- Job: hold at least 3 L of clean water in a robot vacuum's docking station. The owner lifts it out, fills it at a tap and sets it back, and should see the level.
- Datum: the tank's left front corner in plan, and its underside.
- It stands on ribs at z 0. Free room: x −8 to 166, y −4 to 174, with a corner of R41 at the front right. Into it reach a stop at the back (x 45 to 118, from y 165, up to z 14), the float's sensor (x 79 to 87, from y 168.5, z 17 to 31) and a status light at the front (x −8 to 14, to y −1, up to z 6), whose lead runs back left of x −3.
- Outlet at (143, 143.5): it enters a lip seal of 20.5 mm, whose deck lies 8 below the underside, and holds a pressed-in valve 17.6 across and 3 high.
- The lid's underside is at z 171.5. Its collar enters the tank's mouth to z 164.5, 0.15 mm clear all round, and the bowl under its handle, 102 × 85 mm at the top, hangs to z 144. Two latches 40 wide, centred on x 81.5, hang down the front and back and catch at z 149.5. They carry the full tank, 40 N.
- A float 20 across and 42 high stands at (83, 150.5).
- Quantity: 50,000 a year.

SAN is clear and stiff, so the owner can read the level through a plain wall. I mould the tank in one piece with 2.2 mm walls, open at the top, and 0.5 degree of draft lets the deep core out.

Inside it measures about 157 × 160 mm at mid height. Over 159 mm up to the rim's shoulder, that gives 3.9 L, or 3.8 L with the lid's bowl in it. The front right corner is rounded to R36 to follow the room. The rim steps out by 1 mm. It ends at z 169.5, 2 mm too low for the lid, and on a plain rim the lid would drop by that much, as nothing else holds it up. So the rim carries four pads 2 mm high, two on each side wall, clear of the latches; the gaps between them let air in as the water leaves.

The latches need something to pull on. Five short ribs on the front and five on the back stand 2.6 mm proud and end just above the barbs. Each side carries 20 N, or 4 N a rib. As ribs they add no thick lump to the wall, and they open along the pull.

The outlet is a spigot 21.4 mm across and 7.2 mm long. Its end is chamfered by 1 mm to enter the lip. The 17.2 mm bore grips the valve.

CAD program (CadQuery, mm):

```python
"""Clean tank. The clean tank drains through a valve.

Drawn where it stands in the station: the brief's datum is at (-3, 68.5, 280) here.
"""

import cadquery as cq

WALL = 2.2
BIG_WALL = 3
DRAFT, STEEP = 1, 0.5  # degrees: usual, and on deep walls
TOWER_H = 454
TOWER_R = 44
TOWER_SEAM_Z = 269
CLEAN_PORT, PORT_D = (140, 212), 21.4
CLEAN_TANK_X, BIG_TANK_Y = (-3, 160), (68.5, 234)
BIG_TANK_Z0, BIG_TANK_Z1, BIG_TANK_RIM_Z, LID_T = 280, 449.5, 441, 2.5
LATCH_L = 22
LATCH_LEDGE = 2.6
HANDLE_Y = 156

FLOOR_TOP_Z = TOWER_SEAM_Z + BIG_WALL  # the tank deck

tank_w, tank_d = CLEAN_TANK_X[1] - CLEAN_TANK_X[0], BIG_TANK_Y[1] - BIG_TANK_Y[0]
tank_x, tank_y = sum(CLEAN_TANK_X) / 2, sum(BIG_TANK_Y) / 2


def big_tank_outline(grow=0):
    return (
        cq.Sketch()
        .rect(tank_w + 2 * grow, tank_d + 2 * grow)
        .reset()
        .vertices(">X and <Y")
        .fillet(TOWER_R - 8 + grow)
        .reset()
        .vertices("<X or >Y")
        .fillet(6 + grow)
        .reset()
    )


def tank_prism(grow, start, end):
    """The tank's outline at start, narrowing toward end by the draft."""
    return (
        cq.Workplane("XY", origin=(tank_x, tank_y, start))
        .placeSketch(big_tank_outline(grow))
        .extrude(end - start, taper=STEEP)
    )


floor = BIG_TANK_Z0 + WALL
foot = FLOOR_TOP_Z + 0.8

body = tank_prism(0, BIG_TANK_RIM_Z, BIG_TANK_Z0).union(tank_prism(1, BIG_TANK_Z1, BIG_TANK_RIM_Z))

# the latches catch under these ribs
ribs = (
    cq.Workplane("XY", origin=(tank_x, tank_y, BIG_TANK_Z1))
    .rarray(9, 1, 5, 1)
    .rect(1.8, tank_d + 2 * LATCH_LEDGE)
    .extrude(TOWER_H - LID_T - LATCH_L + 0.05 - BIG_TANK_Z1, taper=STEEP)
)
body = body.union(ribs).cut(tank_prism(-WALL, BIG_TANK_Z1, floor))

# pads on the rim bear the lid, and let air in between them
rim_pads = (
    cq.Workplane("XY", origin=(tank_x, HANDLE_Y, BIG_TANK_Z1))
    .rarray(tank_w + 1 - WALL, 90, 2, 2)
    .rect(2.4, 10)
    .extrude(TOWER_H - LID_T - BIG_TANK_Z1, taper=DRAFT)
)
body = body.union(rim_pads)

port = (
    cq.Workplane("XY", origin=(*CLEAN_PORT, BIG_TANK_Z0))
    .circle(PORT_D / 2)
    .extrude(foot - BIG_TANK_Z0, taper=STEEP)
    .faces("<Z")
    .edges()
    .chamfer(1)
)
bore = (
    cq.Workplane("XY", origin=(*CLEAN_PORT, foot))
    .circle((PORT_D - 4.2) / 2)
    .extrude(floor - foot, taper=STEEP)
)

result = body.union(port).cut(bore)
```
